In a robot's forearm joint, a bundle of wires and soft air hoses about 11 mm across passes through a hollow reducer shaft of 19 mm bore that spins at up to 3,000 rpm, and this part must keep the two apart while the bundle twists by 175° each way. It is fixed to the forearm, whose web is the datum: an 18 mm hole, two M3 threads on a 26 mm circle, and around them a ring of screw heads that stand 4.5 mm high outside a 34 mm circle. The shaft and its pulley end 69.5 mm behind the datum, and there is free room to 76 mm; a flat cable bracket 36 mm wide is screwed on top with the same two screws. The robot works in a dry room, the bundle is greased, and 1,500 are needed each year.

Hoses and wires rub on this tube at every turn of the joint, so I want a slippery plastic that also turns cleanly in a thin wall. Acetal does both. The tube is turned on a centre and reamed, and its flange is drilled in a jig.

The outside is 17.9 mm, which leaves 0.55 mm all round to the spinning shaft. The bore is 16 mm, for an 11 mm bundle that needs room to twist. That leaves a wall of 0.95 mm. It carries no load except the bundle's touch.

The tube reaches 75 mm behind the web, 5.5 mm past the pulley, so the cables cannot touch a moving edge. Both mouths are chamfered inside.

The flange is 33 mm across, to pass inside the ring of screw heads. Its 5 mm thickness lifts the bracket 0.5 mm clear of those heads.

The part in build123d (millimetres):

```python
"""Liner A4."""

import math
from collections import namedtuple
from build123d import *

DOWEL_SLOT = 1
LINERS = {1: (24, 1.5, 88, 42, 34, 2), 4: (18, 1, 75, 33, 26, 5)}  # cable tubes: diameter, wall, length, flange, screw circle, flange thickness
PITCH = {2.5: 0.45, 3: 0.5, 4: 0.7, 5: 0.8, 6: 1, 8: 1.25}
CLEARANCE = {2.5: 2.9, 3: 3.4, 4: 4.5, 5: 5.5, 6: 6.6, 8: 9}


def polar(radius, angle, centre=(0, 0)):
    return centre[0] + radius * math.cos(math.radians(angle)), centre[1] + radius * math.sin(math.radians(angle))


def ring(circle, count, start=0, centre=(0, 0)):
    return [polar(circle / 2, start + 360 * k / count, centre) for k in range(count)]


Holes = namedtuple("Holes", "kind d depth spots out pitch along", defaults=[0, None])
WAYS = {"+X": (1, 0, 0), "-X": (-1, 0, 0), "+Y": (0, 1, 0), "-Y": (0, -1, 0), "+Z": (0, 0, 1), "-Z": (0, 0, -1)}
LEAD_IN, TAP_RUNOUT, SUNK_HEAD = 0.5, 2.5, 2.24  # chamfer; pitches drilled past a thread; countersink over screw diameter


def holes(kind, d, depth, face, level, spots, pitch=0):
    """Holes in the face that looks along an axis at level; spots are given in the two other coordinates."""
    k = "XYZ".index(face[1])
    return Holes(kind, d, depth, [(*s[:k], level, *s[k:]) for s in spots], WAYS[face], pitch)


def liner_spots(axis):
    return ring(LINERS[axis][4], 2, 90)


def turned(profile):
    """A solid of revolution about z from (diameter, z) corners."""
    with BuildPart() as body:
        with BuildSketch(Plane.XZ):
            Polygon(*[(d / 2, z) for d, z in profile], align=None)
        revolve(axis=Axis.Z)
    return body.part


def pitch_of(group):
    return group.pitch or PITCH[group.d]


def slot_mouth(group):
    with BuildSketch(Plane(group.spots[0], x_dir=group.along, z_dir=group.out)) as mouth:
        SlotCenterToCenter(DOWEL_SLOT, group.d)
    return mouth.sketch.face()


def hole_bodies(*groups):
    """What the tools take out for these groups of holes."""
    bodies = []
    for group in groups:
        d, depth = group.d, group.depth
        if group.kind == "slot":
            bodies.append(Solid.extrude(slot_mouth(group), Vector(group.out) * -depth))
            continue
        if group.kind == "tap":
            core, end = d - pitch_of(group), depth + TAP_RUNOUT * pitch_of(group)
            side = [(d, 0), (d, -depth), (core, -depth), (core, -end)]
        elif group.kind == "seat":
            side = [(d + 2 * LEAD_IN, 0), (d, -LEAD_IN), (d, -depth)]
        elif group.kind == "lead":
            side = [(d + 2 * depth, 0), (d, -depth)]
        elif group.kind == "sunk":
            side = [(SUNK_HEAD * d, 1), (SUNK_HEAD * d, 0), (CLEARANCE[d], (CLEARANCE[d] - SUNK_HEAD * d) / 2), (CLEARANCE[d], -depth)]
        elif group.kind == "ream":
            side = [(d, 0), (d, -depth), (d - 0.2, -depth), (d - 0.2, -depth - 1)]
        else:
            side = [(d, 0), (d, -depth)]
        tool = turned([(0, side[0][1]), *side, (0, side[-1][1])])
        bodies += [Plane(spot, z_dir=group.out) * tool for spot in group.spots]
    return bodies


def stepped(*steps, inside=False, edge=LEAD_IN):
    """A profile of (diameter, from, to) steps, chamfered at both ends."""
    corners = [(d, z) for d, *levels in steps for z in levels]
    (d0, z0), (d1, z1), lead = corners[0], corners[-1], 2 * edge * (1 if inside else -1)
    return [(d0 + lead, z0), (d0, z0 + edge), *corners[1:-1], (d1, z1 - edge), (d1 + lead, z1)]


def lathed(outside, inside, drilled):
    with BuildPart() as piece:
        with BuildSketch(Plane.XZ):
            Polygon(*[(d / 2, z) for d, z in outside + (inside or [(0, outside[0][1]), (0, outside[-1][1])])[::-1]], align=None)
        revolve(axis=Axis.Z)
        add(hole_bodies(*drilled.values()), mode=Mode.SUBTRACT)
    return piece.part


def liner(axis):
    """A flanged tube that keeps the harness off the reducer's fast hollow shaft"""
    diameter, wall, length, flange, _, thick = LINERS[axis]
    return (stepped((diameter - 0.1, -length, 0), (flange, 0, thick), edge=0.2), stepped((diameter - 2 * wall, -length, thick), inside=True, edge=wall / 2),
            {"screws": holes("drill", CLEARANCE[3], thick, "+Z", thick, liner_spots(axis))})


result = lathed(*liner(4))
```
